The upper shell of a hand-held controller carries five rocking levers, one for each motor of a teaching robot. 20,000 a year, see-through, for children's hands.

Datum: x from the middle, y from the front edge, z up from the seam.
- Lower shell: 131 × 80 mm at the seam, back corners of 12 mm radius.
- Levers at (±43, 53), (±21.5, 36) and (0, 18). Axles lie along x at z = 9, 3 mm across and 22 mm long. They go in from below, and the levers' keels on the board keep them up.
- A lever is 15.5 × 9 mm at its axle and tapers to 11 × 5 mm, 20 mm above. It must stop at 5.5° either way.
- Circuit board: its upper face at z = 2.6, held down by this shell.
- Four 2.9 mm tapping screws come up through lower shell and board at (±43, 11) and (±21.5, 63).

Everything hangs from this shell and goes in from below, so the controller can be built upside down in one open moulding. It is tinted polycarbonate with 1.8 mm walls, 19 mm high, with 1° of draft. The upper edges are rounded for the hands, by 11 mm at the back and sides and by 3 mm at the front.

Each lever sits between two ribs that run down from the top. The axle slips up through slots in them into half-round seats 3.2 mm wide. No pins or caps are needed, because the board closes the way out.

The openings in the top are also the stops. At the outer surface the lever is 7 mm thick and moves 1 mm each way at 5.5°, so each opening is 9.0 mm long. Hard pushes then end in the shell and not in the contacts. Across, the openings leave 0.3 mm a side.

Four 5.8 mm bosses reach down to the board's upper face at z = 2.6. They take the screws' threads and clamp the board against the lower shell, so four screws hold the whole controller together.

CAD program (build123d, mm):

```python
"""Controller top. In this program z = 0 lies 18 mm below the seam; x and y are the brief's."""

import functools
import math
from build123d import *

WALL = 1.8
DRAFT = 0.8
LARGE = dict(d=2.9, clear=3.2, pilot=2.3, boss=5.8, recess=6.6)
BOARD_T = 1.6
BOX_HALF = 65.5
BOX_DEPTH = 80
BOX_SEAM = 18
BOX_TOP = 37
BOX_CORNER = 11
BOX_EDGE = 3
LEVERS = [(-43, 53), (-21.5, 36), (0, 18), (21.5, 36), (43, 53)]
CONTROLLER_SCREWS = [(-43, 11), (43, 11), (-21.5, 63), (21.5, 63)]
SWITCH_BOARD_Z = 19
LEVER_Z, LEVER_TOP, LEVER_FOOT, LEVER_TIP, LEVER_SWING = 27, 47, (15.5, 9), (11, 5), 5.5
LEVER_AXLE_D = 3
LEVER_AXLE_L = 23
ADD = Mode.ADD
CUT = Mode.SUBTRACT
UP = (Align.CENTER, Align.CENTER, Align.MIN)


def oblong(x0, x1, y0, y1, radius=0):
    with BuildSketch() as sketch:
        with Locations(((x0 + x1) / 2, (y0 + y1) / 2)):
            RectangleRounded(abs(x1 - x0), abs(y1 - y0), radius) if radius else Rectangle(abs(x1 - x0), abs(y1 - y0))
    return sketch.sketch


def straight(sketch, start, end, mode=ADD):
    extrude(Pos(0, 0, start) * sketch, amount=abs(end - start), dir=(0, 0, math.copysign(1, end - start)), mode=mode)


def tapered(sketch, start, end, draft=DRAFT):
    """A prism that has the sketch's size at start and narrows towards end."""
    face = sketch.faces()[0]
    prism = Solid.extrude_taper(face if face.normal_at().Z > 0 else -face, (0, 0, abs(end - start)), draft)
    return (prism if end > start else prism.mirror(Plane.XY)).moved(Location((0, 0, start)))


def drafted(sketch, start, end, mode=ADD, draft=DRAFT):
    add(tapered(sketch, start, end, draft), mode=mode)


def lean(depth, draft=DRAFT):
    return abs(depth) * math.tan(math.radians(draft))


def rib(x0, x1, y0, y1, root, tip, mode=ADD, draft=0.6):
    """A rib or pocket that has these sizes at its tip and widens towards its root."""
    more = lean(tip - root, draft)
    drafted(oblong(min(x0, x1) - more, max(x0, x1) + more, min(y0, y1) - more, max(y0, y1) + more), root, tip, mode, draft)


def post(places, d, root, tip, mode=ADD, draft=0.6):
    """Round bosses or recesses of diameter d at the tip, which widen towards the root."""
    radii = (d / 2 + lean(tip - root, draft), d / 2)
    with Locations(*[(x, y, min(root, tip)) for x, y in places]):
        Cone(*(radii if tip > root else radii[::-1]), abs(tip - root), align=UP, mode=mode)


def bore(places, d, mouth, end):
    """Cored holes of diameter d at the mouth, which narrow by the least draft."""
    post(places, d - 2 * lean(end - mouth, 0.55), mouth, end, CUT, 0.55)


def rod(radius, x0, x1, y=0, z=0, mode=ADD):
    """A cylinder along x."""
    with Locations(((x0 + x1) / 2, y, z)):
        Cylinder(radius, abs(x1 - x0), rotation=(0, 90, 0), mode=mode)


def controller_plan(inset):
    with BuildSketch() as plan:
        add(oblong(inset - BOX_HALF, BOX_HALF - inset, inset, BOX_DEPTH - inset))
        fillet(plan.vertices().group_by(Axis.Y)[-1], BOX_CORNER + 1 - inset)
    return plan.sketch


@functools.cache
def controller_top_body(inset=0):
    with BuildPart() as body:
        drafted(controller_plan(inset), BOX_SEAM, BOX_TOP - inset, draft=1)
        fillet(body.faces().sort_by(Axis.Z)[-1].edges().sort_by(Axis.Y)[1:], BOX_CORNER - inset)
        front = body.faces().sort_by(Axis.Y)[0]
        fillet(front.edges().sort_by(Axis.Z)[1:], BOX_EDGE - inset)
    return body.part


SWITCH_BOARD_TOP = SWITCH_BOARD_Z + BOARD_T
SLOT_TOP = BOX_TOP - LEVER_Z


def knob_half(height, k):
    """Half the lever's width (k = 0) or thickness (k = 1) so far above its axle."""
    return (LEVER_FOOT[k] + (LEVER_TIP[k] - LEVER_FOOT[k]) * height / (LEVER_TOP - LEVER_Z)) / 2


SLOT_HALF = knob_half(SLOT_TOP, 1) + SLOT_TOP * math.tan(math.radians(LEVER_SWING)) + 0.05

with BuildPart() as room:
    add(controller_top_body(WALL))
    post(CONTROLLER_SCREWS, LARGE["boss"], BOX_TOP, SWITCH_BOARD_TOP, CUT)
    for x, y in LEVERS:
        for side in (1, -1):
            rib(x + side * (LEVER_FOOT[0] / 2 + 0.4), x + side * (LEVER_FOOT[0] / 2 + 2), y - 4.5, y + 4.5, BOX_TOP, LEVER_Z - 1, CUT)
with BuildPart() as top:
    add(controller_top_body())
    add(room.part, mode=CUT)
    for x, y in LEVERS:
        rod(LEVER_AXLE_D / 2 + 0.1, x - LEVER_AXLE_L / 2, x + LEVER_AXLE_L / 2, y, LEVER_Z, CUT)
        straight(oblong(x - LEVER_AXLE_L / 2, x + LEVER_AXLE_L / 2, y - LEVER_AXLE_D / 2 - 0.1, y + LEVER_AXLE_D / 2 + 0.1), LEVER_Z, LEVER_Z - 2, CUT)
        half = knob_half(SLOT_TOP - WALL, 0) + 0.3
        straight(oblong(x - half, x + half, y - SLOT_HALF, y + SLOT_HALF, 0.5), BOX_TOP - WALL, BOX_TOP, CUT)
    bore(CONTROLLER_SCREWS, LARGE["pilot"], SWITCH_BOARD_TOP, BOX_TOP - WALL)

result = top.part
```
